Each hull of a small catamaran slides by hand onto a 30 mm square cross beam. This part is the socket on the deck that receives the beam at the front. The boat needs two, and one boat is built a year.

Measured from the hull's centreline, outboard positive:
- The beam ends at +100, against a cap that closes the socket.
- An 8 mm locking pin crosses fore and aft at -55, at the beam's mid-height.
- A nylon liner, 34 square outside, is bedded inside in 0.5 mm of glue a side. It leaves the beam 0.5 of play.
- The aluminium deck is 247 wide here. A hatch begins 31 behind the beam's axis.
- Worst load: 211 N upward at the deck's edge, 124 from the centreline, with the hull held only by this beam.
- Outdoors, fresh and salt water.

Liner and glue call for a 35 mm square bore. Square tube of 40 by 2.5 in 6063-T6 has that bore, welds to the deck along a flat face, and only needs sawing and drilling.

Its length decides how much the hull can rock. At 200 mm, 0.5 of play allows 0.5 / 200, or 0.14 degrees. The load acts 24 mm beyond the tube's outboard end, so the beam holds that end down with 211 × 224 / 200 = 236 N and pushes the other end up with about 25 N. The tube runs from -100 to +100, so its outboard end meets the cap where the beam stops, and over 20 mm of deck stays free on each side for the weld.

The pin hole is 8.2 through both walls, 55 inboard of the middle. The walls on either side of the beam put the pin in double shear. At 40 mm wide, the tube stays 11 mm clear of the hatch.

CAD program (build123d, mm):

```python
"""Front sleeve."""

from build123d import *

X = Vector(1, 0, 0)
Y = Vector(0, 1, 0)
SLEEVE, SLEEVE_WALL, SLEEVE_R = 40, 2.5, 2
FRONT_SLEEVE_L = 200
PIN_HOLE = 8.2
PIN_OFFSET = 55


def seat(origin, way, across=None):
    """A place with its z along way and its x along across."""
    way = Vector(way)
    return Location(Plane(origin=origin, z_dir=way, x_dir=across or (Y if abs(way.X) > 0.9 else X)))


length = FRONT_SLEEVE_L

with BuildPart() as tube:
    with BuildSketch():
        RectangleRounded(SLEEVE, SLEEVE, SLEEVE_R)
        Rectangle(SLEEVE - 2 * SLEEVE_WALL, SLEEVE - 2 * SLEEVE_WALL, mode=Mode.SUBTRACT)
    extrude(amount=length / 2, both=True)
    with Locations(seat((0, 0, -PIN_OFFSET), Y)):
        Cylinder(PIN_HOLE / 2, SLEEVE, mode=Mode.SUBTRACT)

result = tube.part
```
